- Two of these per robot limit the travel of its vertical tool shaft; 6,000 a year.
- Shaft: 16 h7, hardened, hollow, with ball tracks. The collar must be removable and mustn't need a flat or a hole in the shaft.
- Heights from the shaft's lower tip: the lower collar starts at 30 mm, and a nut's face comes down to 46.5 mm at the top of the stroke. The upper collar ends at 330 mm, and another nut's face comes up to 310.7 mm at the bottom of the stroke. Leave at least 6 mm free in both places.
- In overtravel the lower collar enters a round opening 34.6 mm wide, with everything that is fitted to it.
- Customers fix light attachments to the end face with two M3 screws, 23 mm apart across the axis.
- Worst load: 425 N along the shaft, from the drive's peak and the weight.

A ring with one slit and one clamp screw grips the shaft without marking it. The M4 screw's axis is 11.5 mm from the centre, as far out as the middle of the wall opposite, which acts as the hinge. At 3 kN in the screw and a friction of 0.12, the grip is about 4 × 0.12 × 3,000 = 1.4 kN, less what it takes to bend the ring. That is some three times the 425 N.

The ring is 30 mm across and 10 high. This leaves 6.5 mm of free travel at the lower nut and 9.3 at the upper. The screw's head lies in a counterbore and reaches a radius of 16.8 mm, inside the 34.6 mm opening.

C45 bar suits the small thread and the 2.9 mm of metal left between head and slit. The collar is turned, drilled and slit 1.2 mm wide, then nickel plated. The two M3 threads go right through.

The part in CadQuery (millimetres):

```python
"""Stop collar. z = 0 is its own lower face, which sits 30 mm above the shaft's lower tip on the lower collar and 320 mm on the upper."""

import math
import cadquery as cq

CLEAR = {3: 3.4, 4: 4.5, 6: 6.6, 8: 9}
LEAD_IN = 0.4  # chamfer on the outer edges and the bore's upper end

QUILL_D = 16
COLLAR_D, COLLAR_H, COLLAR_SCREW_R, COLLAR_SEAT, SLIT = 30, 10, 11.5, 3.5, 1.2

r = COLLAR_D / 2

ring = (
    cq.Workplane("XY")
    .circle(r)
    .extrude(COLLAR_H)
    .edges("%CIRCLE")
    .chamfer(LEAD_IN)
)

# A seat with its lead-in at the mouth.
ring = (
    ring.faces(">Z")
    .workplane(origin=(0, 0, COLLAR_H))
    .pushPoints([(0, 0)])
    .hole(QUILL_D)
    .faces(">Z")
    .edges(cq.selectors.RadiusNthSelector(0))
    .chamfer(LEAD_IN)
)

slit = cq.Workplane("XY").center(-r, 0).rect(COLLAR_D, SLIT).extrude(COLLAR_H)
ring = ring.cut(slit)

# user threads
ring = (
    ring.faces(">Z")
    .workplane(origin=(0, 0, COLLAR_H))
    .pushPoints([(0, COLLAR_SCREW_R), (0, -COLLAR_SCREW_R)])
    .hole(3)
)

# Screws across a slit on -x: clearance on the near side, thread on the far side.
ring = (
    ring.copyWorkplane(cq.Workplane("XZ", origin=(0, -r, 0)))
    .pushPoints([(-COLLAR_SCREW_R, COLLAR_H / 2)])
    .cboreHole(CLEAR[4], 7.5, r - COLLAR_SEAT, depth=r)
)
ring = (
    ring.copyWorkplane(cq.Workplane("XZ"))
    .pushPoints([(-COLLAR_SCREW_R, COLLAR_H / 2)])
    .hole(4, depth=math.sqrt(r ** 2 - (COLLAR_SCREW_R - 2) ** 2) + 0.2)
)

result = ring
```
